We need the top half of a toy quadcopter's body. Datum: craft centre at floor level; s runs along the four 45° arms. Sizes in mm.
- Lower half: seam z 21, rising to 25 over s 80–100; tongue 0.8 high, 0.5 inside the outline; pods 28 across at s 104. Four 1.7 screws from below at s 43, between z 21.5 and 25.5.
- Drive: post top z 27.6 at s 89.5, 1.7 x 5 screw from above; 4.7 adapter turns at s 107.
- Motor: 7 across, top z 26.8, s 97.4, leads from the middle of its top; must not creep up, needs air.
- Light strip: 30 along the arm, 5.2 across, top z 19, middle at s 68; hold it down.
- Guard: seat z 30.7; from the rotor axis, 1.8 pegs 5.5 inboard, ±5.8 across, and a 1.4 screw 4.8 outboard. Carries 5 N inward at its rim.
- Antenna: to z 31, centre.
- Switch lever: 2 square, tail, z 19.85, travel 2.

Mark the two clockwise pods, front left and rear right. 100,000 yearly.

This is a visible cover that also carries the guards, so it is moulded in ABS, which takes a good surface and holds self-tapping screws. The wall is 0.9 mm. At the seam a 0.4 mm skirt covers the lower half's tongue with 0.1 mm play.

The dome rises to about 38.6 mm, well over the antenna. Bosses of 3.5 mm with 1.35 mm pilots take in 4 mm of the lower screws.

The shell also does the holding down, which saves clips. A rib stands 0.1 mm above each motor's rear end, and two posts in each arm end on the light strip. Guard pegs enter 1.85 mm holes, and the adapter turns in a 5.6 mm hole.

Twelve slanted slots in each arm and six small holes over each pod let air reach the motors. Slots, wells and bosses all run vertically, and the switch opening is a notch in the edge, so the mould needs no slides. A small pip marks each clockwise pod.

CAD program (CadQuery, mm):

```python
"""Upper shell."""

import math
import cadquery as cq

ARM = 107  # centre to rotor shaft
CORNERS = {"front left": 135, "front right": 45, "rear right": -45, "rear left": -135}
WALL, DRAFT, FINE_DRAFT = 0.9, 1, 0.6
POD_AT, POD_R, POD_TOP = 104, 14, 30.5
SEAM, POD_SEAM = 21, 25
WAIST = 21.2  # where two arms meet, along and across an arm
PILOT, CLEAR, WELL_D, BOSS_D = 1.35, 1.9, 3.8, 3.5
SMALL_PILOT = 1.1
SMALL_BOSS_D = 3.2
HALF_WIDTH = [(WAIST, WAIST), (24, 18.9), (30, 15.8), (36, 13.7), (48, 11), (60, 9.6), (72, 8.9), (82, 8.6), (88, 9.2), (94, 11.5), (99, 13.3), (POD_AT, POD_R)]
CROWN = [(0, 37.5), (20, 36.2), (42, 32.8), (60, 30.3), (78, 29.3), (98, POD_TOP), (POD_AT, POD_TOP)]
SEAM_LINE = [(0, SEAM), (80, SEAM), (100, POD_SEAM), (POD_AT, POD_SEAM)]  # it rises toward the pods
FULLNESS = [(0, 2.1), (45, 2.1), (78, 2.4), (POD_AT, 3.6)]  # 2 is an ellipse
FAN_END, SKIN_LEAN = 75, 0.02
STATIONS = [WAIST, 22.5, 24, 26, 28.5, 31.5, 35, 39, 44, 50, 56, 62, 68, 73, 77, 80, 83, 86, 89, 92, 95, 98, 100, 102, POD_AT]
LIP_T, LIP_H, LIP_PLAY = 0.5, 0.8, 0.1  # stepped seam
PANEL_EDGE = [(13, 12.5), (26, 8.5), (39, 6), (46.5, 2), (44, -4), (33, -7), (22, -11.5), (14, -17), (8.5, -21), (2.5, -19.5), (-4, -16)]  # half of it, along one diagonal
PANEL_LIFT, PANEL_BEVEL = [(0, 1.1), (25, 0.95), (55, 0.35), (POD_AT, 0.35)], 2.4
SLOT_FIRST, SLOT_PITCH, SLOT_COUNT, SLOT_SLANT = 58, 3.2, 6, 12
SLOT_W, SLOT_LENGTHS, SLOT_OFFSETS = 1.7, (4.6, 3.7), (6, 5.5)  # of the first and the last slot
POD_VENTS, POD_VENT_D = [(87.5, 6.2), (91.5, 7.5), (96, 9.5)], 1.6
NOSE_AT, NOSE_D, NOSE_H = 115.5, 8.4, 3.5
TOP_SCREW_AT, TOP_SCREW_Z, SHAFT_HOLE_D = 89.5, 28.5, 5.6
BOSS_Z = 21.5  # where the shells' bosses meet
ARM_SCREW_AT = 43
UPPER_RIBS, RIB_T = (52, 81), 0.7
HOLD_DOWNS, HOLD_DOWN_D = (63, 76), 1.8  # posts on the light strip
KEEPER_AT, KEEPER_L, KEEPER_GAP = 100, 5, 0.1  # rib across the outboard edge of the motor's rear cap, away from its leads
PIP_D = 1
PIP_H = 0.35
POD_PIP_AT = 95
LENS_SEAT = 17.6
LENS_WALL = 0.8
STRIP_T = 0.6
STRIP_Z = LENS_SEAT + LENS_WALL
MOTOR_L = 20
MOTOR_Z = 6.8
GUARD_Z = POD_TOP + 0.2
ROOT_R = 5.8
ROOT_W = 4.2
GUARD_PEG_X = -5.5
GUARD_PEG_D = 1.8
GUARD_SCREW_X = 4.8
BOARD_REAR = -26
BOARD_T = 0.8
BOARD_Z = 16.7
SWITCH = (8.6, 4.4, 4.7)
LEVER = 2
LEVER_TRAVEL = 2
BOARD_TOP = BOARD_Z + BOARD_T
LEVER_Z, LEVER_PLAY = BOARD_TOP + SWITCH[2] / 2, 0.4
ARMS = [cq.Location((0, 0, 0), (0, 0, 1), angle) for angle in CORNERS.values()]
SHELL_SCREWS = [(arm * cq.Location((ARM_SCREW_AT, 0, 0))).toTuple()[0][:2] for arm in ARMS]
GUARD_PEGS = [(GUARD_PEG_X, ROOT_R), (GUARD_PEG_X, -ROOT_R)]


def along(table, s, first_slope=0.0):
    """A table's size at s, on a smooth curve that doesn't overshoot its rows."""
    rates = [(q[1] - p[1]) / (q[0] - p[0]) for p, q in zip(table, table[1:])]
    slopes = [first_slope, *(2 * p * q / (p + q) if p * q > 0 else 0 for p, q in zip(rates, rates[1:])), 0]
    k = min(max(sum(row[0] <= s for row in table) - 1, 0), len(rates) - 1)
    step = table[k + 1][0] - table[k][0]
    t = min((s - table[k][0]) / step, 1)
    return (1 - t) ** 2 * ((1 + 2 * t) * table[k][1] + t * step * slopes[k]) + t * t * ((3 - 2 * t) * table[k + 1][1] + (t - 1) * step * slopes[k + 1])


def rim(a, inset=0.0):
    """The plan outline at station a, moved in by inset, as x + iy."""
    half = lambda s: along(HALF_WIDTH, s, -1)
    slope = -1 if a == WAIST else 0 if a == POD_AT else (half(a + 0.01) - half(a - 0.01)) / 0.02
    return complex(a, half(a)) + inset * complex(slope, -1) / math.hypot(1, slope)


def skin_point(a, share, inset=0.0, raised=False):
    """The skin above the seam, from the ridge (share 0) to the seam (1). The sections fan out from the body's centre and are square to the arm further out."""
    edge, n, seam = rim(a, inset + raised), along(FULLNESS, a), along(SEAM_LINE, abs(rim(a)))
    ridge = edge.real - rim(WAIST, inset + raised).real * max((FAN_END - a) / (FAN_END - WAIST), 0) ** 3
    spot = ridge + (edge - ridge) * share
    rise = max(1 - (spot.real * spot.imag / (edge.real * edge.imag)) ** n, 0) ** (1 / n) * (share < 1)
    height = along(CROWN, abs(spot)) - inset + raised * along(PANEL_LIFT, abs(spot))
    spot = ridge + (edge - ridge) * share * (1 - SKIN_LEAN * rise)
    return cq.Vector(spot.real, spot.imag, seam + (height - seam) * rise)


def section(a, inset, steps, raised):
    """Half an arm's section. steps: (inset, height over the seam) of the corners that close it."""
    fine = [skin_point(a, math.sin(k * math.pi / 240), inset, raised) for k in range(121)]
    seam = fine[-1].z
    run = [0]
    for p, q in zip(fine, fine[1:]):
        run.append(run[-1] + (q - p).Length)
    points = [fine[0]]
    for k in range(1, 12):
        s = run[-1] * k / 12
        i = sum(r <= s for r in run) - 1
        points.append(fine[i] + (fine[i + 1] - fine[i]) * ((s - run[i]) / (run[i + 1] - run[i])))
    points.append(fine[-1])
    ways = [(q - p).normalized() * (run[-1] / 12) for p, q in (fine[:2], fine[-2:])]
    corners = [cq.Vector(rim(a, i).real, rim(a, i).imag, seam + h) for i, h in steps]
    if steps:  # the rebate takes the place of the section's last stretch
        points[-1] = cq.Vector(points[-1].x, points[-1].y, corners[0].z)
    corners = [points[-1], *corners]
    corners += [cq.Vector(points[0].x, 0, corners[-1].z), points[0]]
    skin = cq.Edge.makeSpline(points, tangents=ways, parameters=list(range(13)), scale=False)
    return cq.Wire.assembleEdges([skin, *(cq.Edge.makeLine(p, q) for p, q in zip(corners, corners[1:]))])


def hull(inset=0.0, steps=(), raised=False):
    """The four-armed body above the seam: half an arm is lofted and mirrored, its pod revolved, and both patterned."""
    sections = [section(a, inset, steps, raised) for a in STATIONS]
    flank = [f for f in cq.Solid.makeLoft(sections).Faces() if f.geomType() != "PLANE" and abs(f.Center().y) > 0.01 and f.BoundingBox().xlen > ARM / 2]
    pod = cq.Solid.revolve(cq.Face.makeFromWires(sections[-1]), -180.0, cq.Vector(POD_AT, 0, 0), cq.Vector(POD_AT, 0, 1))
    arm = [*flank, *(f.mirror("XZ") for f in flank), *(f for f in pod.Faces() if f.BoundingBox().xlen > 1)]
    faces = [f.rotate((0, 0, 0), (0, 0, 1), angle) for angle in CORNERS.values() for f in arm]
    return cq.Solid.makeSolid(cq.Shell.makeShell(faces)).fix()


def skin_height(x, y):
    """The height of the upper skin over a point, given along and across an arm."""
    x, y = max(abs(x), abs(y)), min(abs(x), abs(y))
    a, share = max(x, WAIST), 0.5
    for _ in range(40):
        point = skin_point(a, share)
        a, share = max(a + (x - point.x) / 2, WAIST), min(max(share + (y - point.y) / rim(a).imag / 2, 0), 1)
    return point.z


def panel(inset=0.0):
    """The low raised panel along one diagonal of the dome, with a soft bevel all round."""
    edge = [*PANEL_EDGE, *((-x, -y) for x, y in PANEL_EDGE)]
    inward = [complex(q[0] - p[0], q[1] - p[1]) * -1j for p, q in zip(edge[-1:] + edge, edge[1:] + edge[:1])]
    crest = [(x + PANEL_BEVEL * way.real / abs(way), y + PANEL_BEVEL * way.imag / abs(way)) for (x, y), way in zip(edge, inward)]
    rings = [[(x, y, SEAM + 5) for x, y in edge], [(x, y, skin_height(x, y) - inset - 0.3) for x, y in edge],
             [(x, y, skin_height(x, y) - inset + 1.4) for x, y in crest], [(x, y, CROWN[0][1] + 4) for x, y in crest]]
    wires = [cq.Wire.assembleEdges([cq.Edge.makeSpline([cq.Vector(*p) for p in ring], periodic=True, parameters=list(range(len(ring) + 1)))]) for ring in rings]
    outline = cq.Solid.makeLoft(wires, True).rotate((0, 0, 0), (0, 0, 1), CORNERS["front right"])
    return hull(inset, (), True).intersect(outline).Solids()[0]


def post(d, tip, root, at=(0, 0), draft=DRAFT):
    """A drafted boss or core pin, d across at its tip, which widens toward its root."""
    height = abs(root - tip)
    return cq.Solid.makeCone(d / 2, d / 2 + height * math.tan(math.radians(draft)), height,
                             cq.Vector(at[0], at[1], tip), cq.Vector(0, 0, math.copysign(1, root - tip)))


def bore(d, mouth, floor, at=(0, 0), lead=0.0):
    """A straight hole from its mouth to its floor, with a lead-in."""
    way = math.copysign(1, floor - mouth)
    mouth_points = [(0, mouth), (d / 2 + lead, mouth), (d / 2, mouth + way * lead)] if lead else [(0, mouth), (d / 2, mouth)]
    outline = cq.Workplane("XZ").polyline([*mouth_points, (d / 2, floor), (0, floor)]).close()
    return outline.revolve(360, (0, 0, 0), (0, 1, 0)).translate((at[0], at[1], 0)).val()


def pad(length, width, corner, tip, root, at=(0, 0), turn=0, draft=DRAFT):
    """A drafted rib, pocket or slot, length x width at its tip, which widens toward its root."""
    grow = abs(root - tip) * math.tan(math.radians(draft))
    base = cq.Workplane(cq.Plane((0, 0, root), (1, 0, 0), (0, 0, math.copysign(1, tip - root))))
    if corner:
        base = base.slot2D(length + 2 * grow, width + 2 * grow)
    else:
        base = base.rect(length + 2 * grow, width + 2 * grow)
    feature = base.extrude(abs(root - tip), taper=draft)
    return feature.rotate((0, 0, 0), (0, 0, 1), turn).translate((at[0], at[1], 0)).val()


def on_each_arm(*features):
    return [feature.moved(arm) for arm in ARMS for feature in features]


def pip(x, z):
    return post(PIP_D, z + PIP_H, z - PIP_H, (x, 0), 15)


def nose():
    """The bumper at a pod's tip."""
    bump = post(NOSE_D, POD_SEAM + NOSE_H, POD_SEAM, (NOSE_AT, 0), 3)
    return cq.Workplane(obj=bump).edges(">Z").fillet(NOSE_H - 1).val()


def arm_slots():
    slots = []
    for k in range(SLOT_COUNT):
        length, offset = (first + (last - first) * k / (SLOT_COUNT - 1) for first, last in (SLOT_LENGTHS, SLOT_OFFSETS))
        slots += [pad(length, SLOT_W, SLOT_W, SEAM + 1.5, POD_TOP + 2, (SLOT_FIRST + k * SLOT_PITCH, s * offset), s * (90 - SLOT_SLANT), 0) for s in (1, -1)]
    return slots


def lever_slot():
    """The switch lever's way through the upper shell."""
    return pad(LEVER + LEVER_TRAVEL + 2 * LEVER_PLAY, 8, 0, LEVER_Z + LEVER / 2 + LEVER_PLAY, LEVER_Z - 4, (0, BOARD_REAR - 3))


top, boss_end = CROWN[0][1] + 2, TOP_SCREW_Z - WALL
guard_feet, guard_screw = [(ARM + x, y) for x, y in GUARD_PEGS], (ARM + GUARD_SCREW_X, 0)

room = hull(WALL, ((LIP_T - LIP_PLAY, LIP_H + 0.2), (LIP_T - LIP_PLAY, -2)))
room = room.fuse(panel(WALL)).clean()
# bosses, ribs and what holds the lights and motors down
room = room.cut(*(post(BOSS_D, BOSS_Z, top, at, FINE_DRAFT) for at in SHELL_SCREWS)).clean()
room = room.cut(*on_each_arm(
    post(WELL_D + 2 * WALL, boss_end, top, (TOP_SCREW_AT, 0)),
    *(post(BOSS_D, boss_end - 0.4, top, at) for at in guard_feet),
    post(SMALL_BOSS_D, boss_end - 0.4, top, guard_screw),
    pad(RIB_T, KEEPER_L, 0, MOTOR_Z + MOTOR_L + KEEPER_GAP, top, (KEEPER_AT, 0), 0, FINE_DRAFT),
    *(post(HOLD_DOWN_D, STRIP_Z + STRIP_T, top, (a, 0), FINE_DRAFT) for a in HOLD_DOWNS),
    *(pad(RIB_T, 2 * POD_R, 0, along(CROWN, a) - 3.5, top, (a, 0), 0, FINE_DRAFT) for a in UPPER_RIBS),
)).clean()

shell = hull().fuse(panel()).clean()
shell = shell.fuse(*on_each_arm(
    nose(),
    *(post(BOSS_D, GUARD_Z, POD_TOP - 2, at, 3) for at in guard_feet),
    pad(ROOT_W, SMALL_BOSS_D, SMALL_BOSS_D, GUARD_Z, POD_TOP - 2, (ARM + ROOT_R - 0.3, 0), 0, 3),
    *(post(HOLD_DOWN_D - 0.2, STRIP_Z + STRIP_T, SEAM + 1, (a, 0), FINE_DRAFT) for a in HOLD_DOWNS),
)).clean()
shell = shell.fuse(*(pip(POD_PIP_AT, skin_height(POD_PIP_AT, 0)).moved(arm) for arm in ARMS[::2])).clean()
shell = shell.cut(room).clean()
shell = shell.cut(*on_each_arm(
    *arm_slots(),
    *(bore(POD_VENT_D, top, POD_SEAM, (a, s * b)) for a, b in POD_VENTS for s in (1, -1)),
    post(SHAFT_HOLE_D, boss_end + 1, top, (ARM, 0)),
    post(WELL_D, TOP_SCREW_Z, top, (TOP_SCREW_AT, 0)),
    bore(CLEAR, top, SEAM, (TOP_SCREW_AT, 0)),
    *(bore(GUARD_PEG_D + 0.05, GUARD_Z, SEAM, at, 0.3) for at in guard_feet),
    bore(SMALL_PILOT, GUARD_Z, SEAM, guard_screw, 0.3),
)).clean()
shell = shell.cut(*(bore(PILOT, BOSS_Z, along(CROWN, ARM_SCREW_AT) - WALL - 0.2, at, 0.3) for at in SHELL_SCREWS), lever_slot()).clean()

result = cq.Workplane(obj=shell)
```
